This is the middle finger's segment between knuckle and middle joint, in a prosthetic hand closed by cords. Datum: knuckle axis, x forward, z toward the back, finger straight.

- Knuckle: bush 4.34 × 14.3 mm on a 3 mm axle, between cheeks 14.6 mm apart with 6.1 mm of room round the axis.
- On the bush sit a fixed bracket, 8 mm wide with a nose reaching 7.6 mm out, and a return spring that pushes this segment open.
- Straight stop: a fixed lug 7 mm wide, its end at x = 3.4, from z = 5.3 up.
- The hand also has two flat stop faces, each 5 mm from the knuckle axis: one looks 30° above x and meets this segment when straight, the other looks 60° below x and meets it at full bend.
- Middle joint at x = 32: tongue 9.2 mm wide, radius 4.9, with a lobe of radius 3 round the link's front end, on a 3 mm pin with 4.84 × 2.2 mm end collars; 500 N.
- A 1.5 mm thick link crosses from (5, 1.8) to (33.8, -5).
- A 1 mm cord from (-10, -12) ends here; 370 N.
- Both joints turn 90°.
- Fingers stand 19.5 mm apart.
- 400 a year.

So many crossing hollows in one small body, at 400 a year, point to sintered PA12. I print it on its side, so that the layers run round both pins, then ream the seats and lacquer it.

The rear tongue is 14 mm wide and 11.6 mm across the eye. A pocket of 8.4 mm for bracket and spring leaves two leaves of 2.8 mm on the bush. In front, a 9.8 mm slot takes the next tongue.

Each cheek carries 250 N. On the bare pin that would be 38 MPa over 2.2 mm; the collars, pressed into 4.8 mm seats, make it 24. A 1.6 mm hole behind the far seat lets a punch drive the pin out.

The link has a slanting way, 2.1 mm wide and 6.5 mm high. The cord takes two turns round a bar of 4.6 × 3.2 mm, 17 mm ahead of the knuckle, with about 15 MPa of shear. The body is 16.4 mm wide, which leaves a gap to the neighbouring fingers.

The model, in CadQuery:

```python
"""Long first segment."""

import cadquery as cq
from math import acos, atan2, cos, degrees, hypot, pi, radians, sin, tan

DIGITS = {
    "index": (26.5, 44, 39),
    "middle": (32, 44, 40),
    "ring": (26.5, 44, 39),
    "little": (22.5, 39, 39),
    "thumb": (32, 42, 30),
}
FINGER_TRAVEL = 90
NOSE, NOSE_TILT = {"knuckle": 5, "joint": 4}, 30
TONGUE_WIDTH, TONGUE_RADIUS, TONGUE_LENGTH = {"knuckle": 14, "joint": 9.2}, {"knuckle": 5.8, "joint": 4.9}, 10
NECK_CORNER = 2.6
PLAY = 0.3
EDGE, HEEL_EDGE = 0.8, 0.3
LEAD_IN = 0.3
KEY_FROM = 5.3
KEY_REACH = 3.4
COLLAR_SEAT = 4.8
COLLAR_LENGTH = 2.2
COLLAR_END = TONGUE_WIDTH["joint"] / 2 + PLAY + COLLAR_LENGTH
KNOCK_OUT = 1.6
BUSH_SEAT = 4.3
CRANK = (5, 1.8)  # the link's pin in the fixed bracket (the stirrup), ahead of and above the knuckle
LINK = 1.5
LONG_WAY, LONG_WAY_DROP = 6.5, 5.2  # the long link of middle finger and thumb sweeps a wider, flatter way
LOBE_RADIUS = 3  # round the link's pin in the outer segment
STIRRUP_WIDTH = 8
STIRRUP_RING = 3.5
STIRRUP_NOSE = 2.3
STIRRUP_PLAY = 0.2
WIRE = 0.6
COIL_BORE = 4.7
LEG = 7.5
SPRING_WRAP = 100
COIL_RADIUS = (COIL_BORE + WIRE) / 2
PALM_FACE = 10
TIE_AT, TIE_DROP, TIE_LENGTH, TIE_HEIGHT, TIE_WAY, KNOT = 0.53, 5.4, 4.6, 3.2, 1.6, 3.6
FIRST_SECTIONS = [(-7.4, 7.4, -6.4, 8.9, 3.8, 2.6), (-8.2, 8.2, -7.6, 8.2, 3.8, 2.6), (-7.9, 7.9, -8.2, 5.6, 3.8, 2.6)]
BELLY = 0.45  # a segment is thickest at this part of its length


def section_points(x, y0, y1, z0, z1, top, low, count=24):
    mid, crest = (z0 + z1) / 2, (y0 + y1) / 2
    points = []
    for k in range(count):
        c, s = sin(2 * pi * k / count), -cos(2 * pi * k / count)
        n = top if s > 0 else low
        r = (abs(c) ** n + abs(s) ** n) ** (-1 / n)
        points.append(cq.Vector(x, crest + r * c * (y1 - y0) / 2, mid + r * s * (z1 - z0) / 2))
    return points


def outline(*section):
    points = section_points(*section)
    spline = cq.Edge.makeSpline(points, periodic=True, parameters=list(range(len(points) + 1)))
    return cq.Wire.assembleEdges([spline])


def turned(point, angle):
    """A point turned about the origin."""
    (x, y), c, s = point, cos(radians(angle)), sin(radians(angle))
    return x * c - y * s, x * s + y * c


def tangent(radius, centre, small):
    """The ends of the right-hand tangent from a circle about the origin to a smaller one about centre."""
    way = atan2(centre[1], centre[0]) - acos((radius - small) / hypot(*centre))
    c, s = cos(way), sin(way)
    return (radius * c, radius * s), (centre[0] + small * c, centre[1] + small * s)


def nose_waste():
    """What a piece loses in front of its hinge, seen from the side: the two stop faces, the round between them, and the palm's face."""
    nose = NOSE["joint"]
    corner, top = (turned((nose, z), NOSE_TILT) for z in (-nose, 40))
    below = (-PALM_FACE, corner[1] - (corner[0] + PALM_FACE) * tan(radians(NOSE_TILT)))
    return (
        cq.Workplane("XZ")
        .polyline([corner, below, (-PALM_FACE, -40), (40, -40), (40, top[1]), top])
        .close()
        .extrude(12, both=True)
        .edges(cq.selectors.NearestToPointSelector((corner[0], 0, corner[1])))
        .fillet(nose + EDGE)
        .edges(cq.selectors.NearestToPointSelector((below[0], 0, below[1])))
        .fillet(2)
    )


def fork():
    """The slot between the cheeks: room for the tongue up to full bend"""
    room, deep = TONGUE_RADIUS["joint"] + PLAY, -12
    lobe, small = turned(CRANK, -2 * FINGER_TRAVEL), LOBE_RADIUS + PLAY
    start, end = tangent(room, lobe, small)
    return (
        cq.Workplane("XZ")
        .moveTo(2 * room, deep)
        .lineTo(2 * room, room)
        .lineTo(0, room)
        .tangentArcPoint(start, relative=False)
        .lineTo(*end)
        .tangentArcPoint((lobe[0] - small, lobe[1]), relative=False)
        .lineTo(lobe[0] - small, deep)
        .close()
        .extrude(TONGUE_WIDTH["joint"] / 2 + PLAY, both=True)
    )


def tongue():
    """The eye and its neck; the eye's flanks have a lead-in"""
    width, radius = TONGUE_WIDTH["knuckle"], TONGUE_RADIUS["knuckle"]
    eye = (
        cq.Workplane("XZ")
        .moveTo(0, radius)
        .threePointArc((-radius * cos(pi / 4), -radius * sin(pi / 4)), (radius, 0))
        .lineTo(TONGUE_LENGTH, 0)
        .lineTo(TONGUE_LENGTH, radius)
        .close()
        .extrude(width / 2, both=True)
        .faces("|Y")
        .edges()
        .chamfer(LEAD_IN)
    )
    neck = (
        cq.Workplane("YZ")
        .polyline([
            (-width / 2, 0),
            (-width / 2, NECK_CORNER - radius),
            (NECK_CORNER - width / 2, -radius),
            (width / 2 - NECK_CORNER, -radius),
            (width / 2, NECK_CORNER - radius),
            (width / 2, 0),
        ])
        .close()
        .extrude(TONGUE_LENGTH)
    )
    return eye.union(neck)


def through_seat(size, width):
    """A reamed seat across a tongue, with a lead-in on one side"""
    r, end = size / 2, width / 2
    return (
        cq.Workplane("XY")
        .polyline([(0, -end), (r + LEAD_IN, -end), (r, LEAD_IN - end), (r, end), (0, end)])
        .close()
        .revolve(360, (0, 0), (0, 1))
    )


def stirrup_pocket(angle):
    """Room between the knuckle's leaves for the fixed bracket (the stirrup), round which the segment swings, and for the fixed lug; its sloping floor seats the spring's front leg"""
    reach = hypot(*CRANK)
    swing, seat, out = reach + STIRRUP_NOSE + PLAY, COIL_RADIUS + WIRE / 2, 12
    lean = angle + 90 - SPRING_WRAP
    half_width = STIRRUP_WIDTH / 2 + STIRRUP_PLAY
    start, end = tangent(STIRRUP_RING + PLAY, CRANK, STIRRUP_NOSE + PLAY)
    tip = (CRANK[0] * swing / reach, CRANK[1] * swing / reach)
    stirrup_room = (
        cq.Workplane("XZ")
        .moveTo(0, 0)
        .lineTo(*start)
        .lineTo(*end)
        .tangentArcPoint(tip, relative=False)
        .tangentArcPoint((0, swing), relative=False)
        .close()
        .extrude(half_width, both=True)
    )
    return (
        cq.Workplane("XZ")
        .polyline([turned((seat, -out), lean), turned((seat, 0), lean), (KEY_REACH, KEY_FROM), (KEY_REACH, out),
                   (-out, out), (-out, -out)])
        .close()
        .extrude(half_width, both=True)
        .union(stirrup_room)
    )


def collar_seats():
    """Both cheeks are reamed in line. A punch reaches the pin through the far seat's floor, and drives it out for a repair"""
    r, end, out = COLLAR_SEAT / 2, COLLAR_END, COLLAR_END + 3
    return (
        cq.Workplane("XY")
        .polyline([(0, out), (KNOCK_OUT / 2, out), (KNOCK_OUT / 2, end), (r, end), (r, -end - 2 * LEAD_IN),
                   (r + LEAD_IN, -end - 5 * LEAD_IN), (r + LEAD_IN, -out), (0, -out)])
        .close()
        .revolve(360, (0, 0), (0, 1))
    )


def tie_groove(x):
    """The cord takes two turns round the bar, and its knot lies in the groove behind it"""
    side = cq.Workplane("XZ", origin=(x, 0, -TIE_DROP))
    top = TIE_HEIGHT / 2 + TIE_WAY
    front = (
        side.center(TIE_WAY / 2, (top - TIE_DROP) / 2)
        .rect(TIE_LENGTH + 3 * TIE_WAY, top + TIE_DROP)
        .extrude(KNOT / 2, both=True)
        .edges("|Y and >Z")
        .fillet(top)
    )
    side = cq.Workplane("XZ", origin=(x, 0, -TIE_DROP))
    behind = (
        side.center((LEG - x) / 2, (TIE_HEIGHT - TIE_DROP) / 2)
        .rect(x - LEG, TIE_DROP)
        .extrude(KNOT / 2, both=True)
    )
    bar = cq.Workplane("XZ", origin=(x, 0, -TIE_DROP)).slot2D(TIE_LENGTH, TIE_HEIGHT).extrude(KNOT / 2, both=True)
    return front.union(behind).cut(bar)


digit = "middle"
way_width = LONG_WAY
way_drop = LONG_WAY_DROP

length, _, angle = DIGITS[digit]

# a segment's rear face
heel_normal = cq.Vector(cos(radians(NOSE_TILT)), 0, sin(radians(NOSE_TILT)))
heel = cq.Plane(origin=heel_normal * NOSE["knuckle"], xDir=(0, 1, 0), normal=heel_normal)

stations = (-1, BELLY * length, length + 6)
segment = cq.Workplane(obj=cq.Solid.makeLoft([outline(x, *section) for x, section in zip(stations, FIRST_SECTIONS)]))
segment = (
    segment.intersect(cq.Workplane(heel).rect(80, 80).extrude(80))
    .cut(nose_waste().translate((length, 0, 0)))
)

# the edges that bound the sculpted face
segment = (
    segment.faces("%PLANE or %CYLINDER")
    .edges("not %LINE")
    .filter(lambda edge: edge.Center().x > length / 2)
    .fillet(EDGE)
)
segment = segment.faces("<X").edges().fillet(HEEL_EDGE)

segment = (
    segment.union(tongue())
    .cut(stirrup_pocket(angle))
    .cut(through_seat(BUSH_SEAT, TONGUE_WIDTH["knuckle"]))
    .cut(fork().translate((length, 0, 0)))
    .cut(collar_seats().translate((length, 0, 0)))
)

# the link's way
link_way = (
    cq.Workplane("XZ", origin=(length / 2, 0, 0))
    .slot2D(2 * hypot(length / 2, way_drop) + way_width, way_width, degrees(atan2(-way_drop, length / 2)))
    .extrude(LINK / 2 + PLAY, both=True)
)

result = segment.cut(link_way).cut(tie_groove(TIE_AT * length))
```
